Behind a band saw's lower wheel, the spindle's rear end turns in the open end of its bearing case. Design the cover for that end; 3,000 are needed a year.

- The case ends in a flat ring, 76 mm outside and 46 mm inside. This face is the datum.
- Four M4 holes, 10 mm deep, lie in the ring on a 63 mm circle.
- A screw head of 13 mm diameter turns on the axis at 675 rpm and stands 7 mm out of the face.
- The cover keeps fingers off the screw and wood dust out of the case. It carries no bearing load, only knocks.
- Case and cover are fitted together from the front, through an 81 mm hole in the frame.

A turning screw head has to be covered by something that still passes an 81 mm hole. The cap is therefore a shallow dome on a flange of 76 mm, no wider than the case.

It is drawn from 1.9 mm DC01 in two stages, then trimmed and pierced. With no bearing load to carry, sheet is enough, and the dome stiffens it against knocks.

The dome is 47 mm across and 17 mm high outside. Inside it is 15.1 mm deep, which leaves 8 mm over the screw head.

Four 4.5 mm holes take the M4 screws. The 4 mm radius at the foot of the dome ends 27.5 mm from the axis. A 7.6 mm button head on the 63 mm circle begins at 27.7 mm, so it still sits flat.

The part in OpenSCAD (millimetres):

```openscad
// Bearing cap.

$fn = 180;
eps = 0.01;

case_d = 76;
cap_t = 1.9;
cap_h = 17;
cap_r = 23.5;
cap_screw_r = 31.5;
cap_screw_d = 4.5;
crown_r = 7;
foot_r = 4;

function arc(centre, r, from, to, steps = $fn / 4) =
    [for (i = [0:steps])
        let (a = from + (to - from) * i / steps)
        centre + r * [cos(a), sin(a)]];

function reversed(points) = [for (i = [len(points) - 1:-1:0]) points[i]];

// The outer face of the drawn cap, or one further in, as (r, z) out to the given rim.
function cap_face(inset, rim) = concat(
    [[0, cap_h - inset]],
    arc([cap_r - crown_r, cap_h - crown_r], crown_r - inset, 90, 0),
    arc([cap_r + foot_r, cap_t + foot_r], foot_r + inset, 180, 270),
    [[rim, cap_t - inset]]
);

module drill(d, depth) {
    translate([0, 0, -eps])
        cylinder(d = d, h = depth + 2 * eps);
}

difference() {
    rotate_extrude()
        polygon(concat(cap_face(0, case_d / 2), reversed(cap_face(cap_t, case_d / 2))));

    for (k = [0:3])
        rotate([0, 0, k * 90])
            translate([cap_screw_r, 0, 0])
                drill(cap_screw_d, cap_t);
}
```
